Each rope of a robot arm runs in a flexible conduit, like a brake cable. When the rope pulls, the conduit pushes back, and a ring load cell measures that push. This part passes the push from the conduit's end to the cell.
- Conduit: 4.5 mm outside, 2.9 mm inside, of wound steel wire.
- Rope: 2 mm steel, sliding through the middle.
- Load cell: 15 mm across, 4 mm thick, bore 6.5 mm. It must be loaded on its front face only.
- The conduit starts to bend right in front of the cell, in a shallow bay, so every millimetre that stands out there tightens its bend.
- Push: 750 N at the motor's current limit, and up to 1150 N when the screws that pull the rope are freshly greased.
- 180 are needed a year.

To save depth in the bay, I sink the conduit's end into the cell's bore and let only a thin flange stand out. The flange is 10 mm across and 1.5 mm thick, and rests on the cell's front face. The body behind it is 6.42 mm across and ends level with the cell's back.

The conduit sits in a 4.7 mm socket, 4 mm deep. Its floor is 1.5 mm thick, with a 2.3 mm hole for the rope. The push goes into that floor and returns to the flange through the socket's wall, in tension: 1150/15 mm² = 77 MPa. The flange shears at 1150/(π × 6.42 × 1.5) = 38 MPa.

Brass carries this easily and is kinder than steel to a rope that rubs the hole. Free-cutting C360 also suits 180 small turned pieces a year: turned and parted off from bar, with the socket drilled from the other end and its floor cut flat, so that the conduit's whole end bears on it.

The model, in OpenSCAD:

```openscad
// Conduit seat. Its flange bears on the load cell, z = 0; the conduit's socket is sunk into the cell.

$fn = 96;

SMALL_LEAD_IN = 0.3;
SLIP = 0.04;
CELL_T = 4;
CELL_BORE = 6.5;
SEAT_D = 10;
SEAT_FLANGE_T = 1.5;
SEAT_DEPTH = 4;
ROPE_HOLE = 2.3;
CONDUIT_D = 4.5;

r = CELL_BORE / 2 - SLIP;
socket_r = CONDUIT_D / 2 + 0.1;
socket_floor = SEAT_FLANGE_T - SEAT_DEPTH;

// A turned piece's outline as [radius, z]
module half_section() {
    polygon([
        [ROPE_HOLE / 2, -CELL_T],
        [r - SMALL_LEAD_IN, -CELL_T],
        [r, -CELL_T + SMALL_LEAD_IN],
        [r, 0],
        [SEAT_D / 2, 0],
        [SEAT_D / 2, SEAT_FLANGE_T - SMALL_LEAD_IN],
        [SEAT_D / 2 - SMALL_LEAD_IN, SEAT_FLANGE_T],
        [socket_r, SEAT_FLANGE_T],
        [socket_r, socket_floor],
        [ROPE_HOLE / 2, socket_floor]
    ]);
}

rotate_extrude() half_section();
```
